A lid is needed for the belt side of a robot's upper arm. It keeps dust and hands away from belts and 220 V motors, and people will lean on it.

Take the shoulder axis as origin, x toward the elbow axis at 430 mm, and heights from the arm's rim. The rim has end radii of 77 mm at the shoulder and 69 mm at the elbow. They are joined by a bulging 930 mm arc on the +y side and a hollow 835 mm arc on the other.

M4 threads stand level with the rim at (−61, −18), (115, −40), (272, −34.5), (482, −11), (290, 81.5) and (96, 81).

The tallest thing inside is a pulley spinning on the shoulder axis, 63 mm across and 17.5 mm high. Warm air must be able to escape over both axes. 300 a year, all interchangeable without fitting.

Six deep screw seats and a domed shape in one light piece suit a moulding. Flame-retardant ABS is chosen because the lid encloses 220 V motors.

The shell is 2.4 mm thick and 23 mm high, crowned to a 300 mm radius so that it resists leaning. About 2 mm remains over the shoulder pulley. The edge is rounded to 13 mm.

Each screw sits in a well, with its head 11 mm above the rim. The column under the head carries the clamping force straight to the arm, and a 1.4 mm rib ties it to the edge. Wells and ribs have 1° of draft.

The end screws are 543 mm apart, where shrinkage varies by about a millimetre. The holes are therefore 4.8 mm, and the two end ones are slots 5.6 mm long.

A 3.5 mm hole over each axis lets air out. It also lets some dust in.

The model, in CadQuery:

```python
"""Arm drive cover. The origin lies on the shoulder axis, 92 mm below the arm's rim; z points out of the arm."""

import math
import cadquery as cq

ARM_LENGTH = 430
SHOULDER_R, ELBOW_R, BACK_ARC, FRONT_ARC = 77, 69, 930, 835
ARM_RIM = 92
COVER_HEIGHT, COVER_EDGE, COVER_CROWN, COVER_FLAT, COVER_WALL = 23, 13, 300, 66, 2.4
COVER_SCREWS = [(-61, -18, 197), (115, -40, 280), (272, -34.5, 268), (482, -11, 348), (290, 81.5, 84), (96, 81, 96)]  # x, y, way to the rim
COVER_SEAT, COVER_SINK, COVER_BOSS, VENT_HOLE = 11, 8.5, 12, 3.5
COVER_HOLE, COVER_SLOT = 4.8, 5.6  # M4, ISO 273 coarse; the length of the slots at both ends, which take up shrinkage and warmth
COVER_RIB, COVER_DRAFT = 1.4, 1  # from each screw's well to the rim; degrees


def polar(r, angle):
    """The vector of that length and direction in the xy plane."""
    t = math.radians(angle)
    return cq.Vector(r * math.cos(t), r * math.sin(t), 0)


def arm_arcs():
    """The four arcs of the upper arm's outline, anticlockwise: centre, radius (negative where hollow), angles of the outward normal."""
    def centre(a, b):
        x = (a * a - b * b + ARM_LENGTH ** 2) / (2 * ARM_LENGTH)
        return cq.Vector(x, -math.sqrt(a * a - x * x), 0)
    shoulder, elbow = cq.Vector(0, 0, 0), cq.Vector(ARM_LENGTH, 0, 0)
    back, front = centre(BACK_ARC - SHOULDER_R, BACK_ARC - ELBOW_R), centre(FRONT_ARC + SHOULDER_R, FRONT_ARC + ELBOW_R)
    a, b, c, d = (math.degrees(math.atan2(v.y, v.x)) for v in (front - elbow, elbow - back, shoulder - back, front - shoulder))
    return [(elbow, ELBOW_R, a, b), (back, BACK_ARC, b, c), (shoulder, SHOULDER_R, c, d + 360), (front, -FRONT_ARC, d, a)]


def arm_outline(inset=0):
    """The outline, drawn in by inset: start, middle and end of each arc."""
    return [[(c + polar(r - inset, t)).toTuple()[:2] for t in (a, (a + b) / 2, b)] for c, r, a, b in arm_arcs()]


def crown_edge(plane, wall=0):
    """The edge of an arm cover, or of the room in it: an outline of (inset, z) on the plane that ends at COVER_FLAT."""
    low, top, crown = ARM_RIM, ARM_RIM + COVER_HEIGHT - wall, COVER_CROWN - wall
    inset, r = wall + 0.8, COVER_EDGE - wall
    foot, middle = cq.Vector(wall, low, 0), cq.Vector(COVER_FLAT, top - crown, 0)
    knee = cq.Vector(inset, top - crown + math.sqrt(crown ** 2 - (COVER_FLAT - inset) ** 2), 0)

    # the rounding of the knee touches the side at start and the crown at end
    up = (knee - foot).normalized()
    across = cq.Vector(up.y, -up.x, 0) * r
    q = foot + across - middle
    along = -q.dot(up) + math.sqrt(q.dot(up) ** 2 - q.dot(q) + (crown - r) ** 2)
    start = foot + up * along
    end = middle + (start + across - middle) * (crown / (crown - r))
    return (
        cq.Workplane(plane)
        .moveTo(COVER_FLAT, top)
        .lineTo(COVER_FLAT, low)
        .lineTo(wall, low)
        .lineTo(start.x, start.y)
        .tangentArcPoint((end.x, end.y), relative=False)
        .tangentArcPoint((COVER_FLAT, top), relative=False)
        .close()
    )


def arm_shaped(wall=0):
    """The solid that has the arm's outline and the crowned edge all round."""
    arcs = arm_outline(COVER_FLAT)
    solid = cq.Workplane("XY", origin=(0, 0, ARM_RIM)).moveTo(*arcs[0][0])
    for _, middle, end in arcs:
        solid = solid.threePointArc(middle, end)
    solid = solid.close().extrude(COVER_HEIGHT - wall)

    for centre, radius, a, b in arm_arcs():
        out = polar(1, a)
        inward = out * -1
        plane = cq.Plane(centre + out * radius, inward, inward.cross(cq.Vector(0, 0, 1)))
        solid = solid.union(
            crown_edge(plane, wall).revolve(abs(b - a), (radius, 0), (radius, 1 if b > a else -1))
        )
    return solid


COVER_SLOPE = math.tan(math.radians(COVER_DRAFT))


def arm_cover_room():
    """The moulding's inside, with a well and a rib at each screw."""
    grow, rib = COVER_HEIGHT * COVER_SLOPE, COVER_RIB / 2
    boss = cq.Workplane(obj=cq.Solid.makeCone(COVER_BOSS / 2 - grow, COVER_BOSS / 2, COVER_HEIGHT))
    web = (
        cq.Workplane("YZ")
        .polyline([(-rib, 0), (rib, 0), (rib + grow, COVER_HEIGHT), (-rib - grow, COVER_HEIGHT)])
        .close()
        .extrude(24)
    )
    room = arm_shaped(COVER_WALL)
    for x, y, way in COVER_SCREWS:
        room = room.cut(boss.translate((x, y, ARM_RIM)))
        room = room.cut(web.rotate((0, 0, 0), (0, 0, 1), way).translate((x, y, ARM_RIM)))
    return room


def screw_hole(x, y):
    """A screw's hole, narrowest under the head; the two beyond the axes are slots along the arm."""
    grow = 2 * COVER_SEAT * COVER_SLOPE
    hole = cq.Workplane("XY", origin=(x, y, ARM_RIM))
    if 0 < x < ARM_LENGTH:
        hole = hole.circle((COVER_HOLE + grow) / 2)
    else:
        hole = hole.slot2D(COVER_SLOT + grow, COVER_HOLE + grow)
    return hole.extrude(COVER_SEAT, taper=COVER_DRAFT)


sink, rest = COVER_SINK / 2, COVER_HEIGHT - COVER_SEAT
well = cq.Workplane(obj=cq.Solid.makeCone(sink, sink + rest * COVER_SLOPE, rest))

cover = arm_shaped().cut(arm_cover_room())
for x, y, _ in COVER_SCREWS:
    cover = cover.cut(screw_hole(x, y)).cut(well.translate((x, y, ARM_RIM + COVER_SEAT)))

result = (
    cover.faces(">Z")
    .workplane(origin=(0, 0, 0))
    .pushPoints([(0, 0), (ARM_LENGTH, 0)])
    .hole(VENT_HOLE)
)
```
